Carries the pumps under a drone's 30 L tank, and lifts out with the tank.

- Datum: centreline, y toward the tail; the tank's four M4 bosses are at x ±58, y -118 and -34, facing down.
- Two pumps, 0.43 kg each, at x ±86, y 61. The 52 mm motor stands above and the head hangs below; M4 threads on a 50 mm square.
- Flowmeter, 0.13 kg, hangs below at y 142, on M4 threads at x ±20.
- Cable junction, 0.04 kg, stands on top at y 104, on M4 threads at x ±16.
- Clear the tank's outlet cap, 67 mm across at y -70, and a gauge 21 mm across at y -120. Both must be reachable from below.
- Two 3 mm leads pass at y 52, in a grommet for an 18 mm hole.
- Up to 4 g, wet with chemicals.
- 1,000 a year.

All the bosses are at the front and all the equipment is behind them, so this is a cantilever. The plate's own overhang adds 0.38 kg, centred 116 mm behind the rear bosses. About these bosses it all weighs 9.81 x (0.86 x 0.095 + 0.13 x 0.176 + 0.04 x 0.138 + 0.38 x 0.116) = 1.5 N m, or 6.0 N m at 4 g. The weakest place is beside the outlet's opening, at y -50, where 88 mm of width is left and carries 4.9 N m. At 3 mm thick that is 37 MPa, well within 5052-H32.

At 1,000 a year, laser-cutting needs no tool and makes every hole in one go: 53 mm for the motors, 72 mm for the outlet cap, 23 mm for the gauge. The plate widens to 248 mm behind the bosses to take the pumps side by side.

The rear edge would be a long, free strip with the flowmeter next to it, so I bend it down into an 18 mm lip. 5052 takes that 3 mm bend without cracking. Anodising guards it against the spray.

The part in CadQuery (millimetres):

```python
"""Pump plate."""

import cadquery as cq

SIDES = (1, -1)
CLEARANCE = {3: 3.4, 4: 4.5, 5: 5.5, 6: 6.6}
HOSE_ENTRY_D = 18
TANK_BOTTOM = 361
NECK_Y = -70
TANK_INSERTS = [(side * 58, y, TANK_BOTTOM) for side in SIDES for y in (-118, -34)]
GAUGE_Y = -120
PLATE_T = 3
PLATE_BEND_R = 3
PUMP_PLATE_PLAN = [(74, -136), (74, -30), (124, 18), (124, 172)]
PUMP_PLATE_LIP, PUMP_PLATE_HOLE, PLATE_CORNER = 18, 72, 8
PUMP_AT = (86, 61)
PUMP_MOTOR = (52, 34)
PUMP_SCREW = 25
METER_Y = 142
METER_SCREW = 20
JUNCTION_Y = 104
JUNCTION_SCREW = 16
PLATE_GROMMET_Y = 52


def both_sides(points):
    """A closed outline from its half on the side of positive first coordinates."""
    return [*points, *((-a, b) for a, b in reversed(points))]


def mirrored(points):
    return [(side * x, *rest) for x, *rest in points for side in SIDES]


def pump_plate_holes():
    """(x, y, diameter) of each hole."""
    screws = [(x + a * PUMP_SCREW, y + b * PUMP_SCREW) for x, y in mirrored([PUMP_AT]) for a in SIDES for b in SIDES]
    screws += [(x, y) for x, y, _ in TANK_INSERTS] + mirrored([(METER_SCREW, METER_Y), (JUNCTION_SCREW, JUNCTION_Y)])
    large = [(x, y, PUMP_MOTOR[0] + 1) for x, y in mirrored([PUMP_AT])] + [(0, NECK_Y, PUMP_PLATE_HOLE), (0, GAUGE_Y, 23), (0, PLATE_GROMMET_Y, HOSE_ENTRY_D)]
    return [(x, y, CLEARANCE[4]) for x, y in screws] + large


def pump_plate_plan(rear):
    return (
        cq.Workplane("XY", origin=(0, 0, -PUMP_PLATE_LIP))
        .polyline(both_sides(PUMP_PLATE_PLAN))
        .close()
        .extrude(2 * PUMP_PLATE_LIP)
        .edges("|Z")
        .filter(lambda edge: edge.Center().y < rear - 1)
        .fillet(PLATE_CORNER)
    )


def make_pump_plate():
    """Its underside is z = 0; a lip stiffens the rear edge."""
    front, rear = PUMP_PLATE_PLAN[0][1], PUMP_PLATE_PLAN[-1][1]
    outer_r = PLATE_BEND_R + PLATE_T
    lip_end = PLATE_T - PUMP_PLATE_LIP
    plate = (
        cq.Workplane("YZ", origin=(-150, 0, 0))
        .moveTo(front, 0)
        .lineTo(rear - outer_r, 0)
        .tangentArcPoint((PLATE_BEND_R, -PLATE_BEND_R))
        .lineTo(rear - PLATE_T, lip_end)
        .lineTo(rear, lip_end)
        .lineTo(rear, PLATE_T - outer_r)
        .tangentArcPoint((-outer_r, outer_r))
        .lineTo(front, PLATE_T)
        .close()
        .extrude(300)
        .intersect(pump_plate_plan(rear))
    )
    for x, y, d in pump_plate_holes():
        plate = plate.cut(cq.Workplane("XY").center(x, y).circle(d / 2).extrude(PLATE_T))
    return plate


result = make_pump_plate()
```
